The output of a robot's elbow reducer must be tied to the arm below it, and the joint's bearing needs an inner seat. One part does both. Heights are from the arm's upper face.

- Arm: recess Ø40, 3 deep; six M5 screws from below on Ø28, starting at 0°; a Ø4 dowel at 90° on the same circle
- Seal lip: runs on Ø40 between z 1 and 8
- Crossed roller bearing: inner ring bore 30, from z 11 to 21, width tolerance to the minus side
- Ring nut M30 × 0.75, 4 thick, clamps that ring from above
- Reducer cup: flat boss Ø27.2 seated at z 26, bore 11, six M5 screws on Ø19
- Peak torque 34 N m, with 56 N m of tilting through the bearing
- Runs in grease; 200 a year

Cup, bearing and seal must run true to one another, so their seats are all turned in one chucking from C45. The screw and dowel holes follow, from both ends.

The body is solid. The cup's boss lies wholly on the flat end at z 26, so its screws clamp without bending it. At 7.5 kN each and 0.15 friction, six M5 hold 6 × 7.5 × 0.15 × 9.5 = 64 N m, against the 34 required. A Ø10.96 pilot, 3 high, centres the cup.

The Ø39.96 body enters the arm, serves as the seal track and ends at z 11 as the bearing's shoulder. Above the Ø30 seat, the thread relief starts at z 20, 1 mm below the ring's top. The nut therefore still clamps a narrow ring instead of jamming on the thread's end.

The lower M5 threads are 8.5 deep and the upper ones 10. Their drilled ends stay 5.7 mm apart.

CAD program (FreeCAD, mm):

```python
"""Elbow hub."""

import math
import FreeCAD as App
import Part
from FreeCAD import Vector

PITCH = {3: 0.5, 4: 0.7, 5: 0.8, 6: 1, 8: 1.25}
RUN_OUT = 3  # pitches of drilled hole under a blind thread
EDGE, LEAD_IN = 0.3, 0.5  # chamfers
PILOT_PLAY = 0.04
DOWEL_D = 4
DOWEL_DEPTH = 5.5
DOWEL_DRILL = 3.8
DOWEL_CHIP_ROOM = 0.6
HUB_D = 40
HUB_SINK = 3
HUB_PCD = 28
HUB_SCREWS = 6
HUB_THREAD = 8.5
ROLLER = dict(w=10, z=11)
RING_NUT = dict(t=4)  # on the hub's own thread; it clamps the inner ring, and has holes for a pin socket
HUB_RELIEF = dict(w=1.5, deep=0.55, under=1)  # behind that thread; it reaches under the inner ring, so that the nut clamps a ring of the least width too
CUP_CLEAR, CUP_PILOT = 1, 3  # the hub's end face, which seats the flexspline, stands so far beyond the nut; and its pilot beyond that
CUP_THREAD = 10
NUT_Z = ROLLER["z"] + ROLLER["w"]
RELIEF_Z, CUP_Z = NUT_Z - HUB_RELIEF["under"], NUT_Z + RING_NUT["t"] + CUP_CLEAR
ELBOW = dict(bore=11, boss_pcd=19, boss_screws=6, roller=dict(bore=30))  # strain wave size 17


def polar(radius, angle):
    return radius * math.cos(math.radians(angle)), radius * math.sin(math.radians(angle))


def circle_of(pcd, count, start=0):
    return [polar(pcd / 2, start + 360 * k / count) for k in range(count)]


def at(points, z, under=False):
    """Places on a face at height z, for holes and screws that enter from above or from underneath."""
    return [(Vector(x, y, z), Vector(0, 0, 1 if under else -1)) for x, y in points]


def outline(profile):
    """The corners of a turned profile given as (diameter, z) or (diameter, z, chamfer)."""
    corners, points = [Vector(p[0] / 2, 0, p[1]) for p in profile], []
    for k, corner in enumerate(corners):
        if len(profile[k]) == 2:
            points.append(corner)
        else:
            points += [corner + (other - corner).normalize() * profile[k][2] for other in (corners[k - 1], corners[(k + 1) % len(corners)])]
    return points


def half_section(profile):
    points = outline(profile)
    return Part.Face(Part.makePolygon(points + points[:1]))


def blind(place, d, depth):
    point, direction = place
    return Part.makeCylinder(d / 2, depth, point, direction)


def tapped(place, size, depth):
    return [blind(place, size, depth),
            blind(place, size - PITCH[size], depth + RUN_OUT * PITCH[size])]


def dowel_hole(place):
    return [blind(place, DOWEL_D, DOWEL_DEPTH),
            blind(place, DOWEL_DRILL, DOWEL_DEPTH + DOWEL_CHIP_ROOM)]


def hub_profile(j):
    pilot = j["bore"] - PILOT_PLAY
    bore = j["roller"]["bore"]
    return [(0, -HUB_SINK), (HUB_D - PILOT_PLAY, -HUB_SINK, 1), (HUB_D - PILOT_PLAY, ROLLER["z"], EDGE), (bore, ROLLER["z"]), (bore, CUP_Z, LEAD_IN), (pilot, CUP_Z),
            (pilot, CUP_Z + CUP_PILOT, LEAD_IN), (0, CUP_Z + CUP_PILOT)]


HUB_DOWEL = polar(HUB_PCD / 2, 90)
j = ELBOW

hub = half_section(hub_profile(j)).revolve(Vector(0, 0, 0), Vector(0, 0, 1), 360)

relief_base = Vector(0, 0, RELIEF_Z)
relief = Part.makeCylinder(HUB_D / 2, HUB_RELIEF["w"], relief_base)
relief = relief.cut(Part.makeCylinder(j["roller"]["bore"] / 2 - HUB_RELIEF["deep"], HUB_RELIEF["w"], relief_base))
hub = hub.cut(relief)

holes = []
for place in at(circle_of(HUB_PCD, HUB_SCREWS), -HUB_SINK, under=True):
    holes += tapped(place, 5, HUB_THREAD)
for place in at([HUB_DOWEL], -HUB_SINK, under=True):
    holes += dowel_hole(place)
for place in at(circle_of(j["boss_pcd"], j["boss_screws"]), CUP_Z):
    holes += tapped(place, 5, CUP_THREAD)
for hole in holes:
    hub = hub.cut(hole)

result = hub.removeSplitter()
Part.show(result)
```
